- Function: carries the spinning bell of a drone's outrunner motor and centres the propeller hub on it.
- Datum: underside of the lower bearing, z up.
- Two ball bearings, 12 mm bore and 8 mm wide, at z = 0 to 8 and 24 to 32, with a loose spacer between their inner rings.
- Aluminium bell: 12 mm bore from z = 32 to 44.
- Propeller hub: 16 mm recess, 2.5 mm deep, facing down on the bell's top at z = 44.
- The bell pulls up with 108 N at most; the lower bearing's inner ring must take it. The drive torque goes from bell to hub directly.
- Up to 4,200 rpm; spray and washing water.
- About 10 mm is free below z = 0.
- 1,600 a year.

Thrust should not hang on a press fit alone. The shaft goes in from above, and its 16 mm head rests on the bell. An M5 thread, 12 mm deep in the foot, takes a screw and washer that bear on the lower inner ring, so that the 108 N passes from shoulder to shoulder. For this the foot ends at z = 0.5, short of the ring's face. Each bearing's ring may be up to 0.12 mm narrow; on a flush foot the washer could then stop 0.24 mm short of the ring, and the thrust would hang on the press fit after all. With both rings at their narrowest, 0.5 - 0.24 = 0.26 mm is still free between foot and washer. The lengths of the spacer, of the bell's bore and of the shaft from head to foot must each be held to ±0.05 mm; together they then take 0.15 mm of it at most.

It is turned from 303 stainless, which cuts freely and resists the spray. The seats are then ground: journals 0.006 mm over 12 mm for the bearings, and 0.05 mm over for the bell. The larger seat starts at z = 33.5, above the upper bearing, so it never has to pass through one.

The head stands 2 mm high and centres the hub without touching the bottom of its recess. An 8 mm bore, 28 mm deep from the top, takes out 11 g and leaves a 2 mm wall. Solid metal remains between it and the thread.

The part in FreeCAD (millimetres):

```python
"""Motor shaft. Pressed through the bell; its head centres the propeller hub. The spacer backs the inner rings as it is pressed in. Its foot ends 0.5 short of the lower ring's face, so that the washer there takes the thrust."""

import FreeCAD as App
import Part
from FreeCAD import Vector

BASE_TOP = 32
SHAFT_D = 12
BEARING_WIDE = 8
BEARING_Z = (0, BASE_TOP - BEARING_WIDE)
BELL_TOP = 44
SHAFT_HEAD_D = 16
SHAFT_HEAD = 2
SHAFT_THREAD = 12
SHAFT_HOLLOW = (8, 28)
FOOT_GAP = 0.5  # keeps the washer off the foot, though the two rings may be 0.24 narrow together
SHAFT_R, SHAFT_FOOT, SHAFT_TOP, SHAFT_PILOT = SHAFT_D / 2, BEARING_Z[0] + FOOT_GAP, BELL_TOP + SHAFT_HEAD, SHAFT_HEAD_D / 2 - 0.02
SHAFT_SEATS = [(SHAFT_R + 0.003, SHAFT_FOOT + 0.5), (SHAFT_R + 0.003, BASE_TOP + 1), (SHAFT_R + 0.025, BASE_TOP + 1.5), (SHAFT_R + 0.025, BELL_TOP)]  # ground: k5 journals, then the bell's seat
SHAFT_SHANK = [(SHAFT_R - 0.5, SHAFT_FOOT), *SHAFT_SEATS, (SHAFT_PILOT, BELL_TOP)]
SHAFT_END = [(SHAFT_PILOT - 0.4, SHAFT_TOP), (SHAFT_PILOT, SHAFT_TOP - 0.4)]

points = [(0, SHAFT_FOOT), *SHAFT_SHANK, *SHAFT_END[::-1], (0, SHAFT_TOP), (0, SHAFT_FOOT)]
profile = Part.Face(Part.makePolygon([Vector(x, 0, z) for x, z in points]))
shaft = profile.revolve(Vector(0, 0, 0), Vector(0, 0, 1), 360)
shaft = shaft.cut(Part.makeCylinder(2.5, SHAFT_THREAD, Vector(0, 0, SHAFT_FOOT)))
shaft = shaft.cut(Part.makeCylinder(SHAFT_HOLLOW[0] / 2, SHAFT_HOLLOW[1], Vector(0, 0, SHAFT_TOP - SHAFT_HOLLOW[1])))

result = shaft
Part.show(result)
```
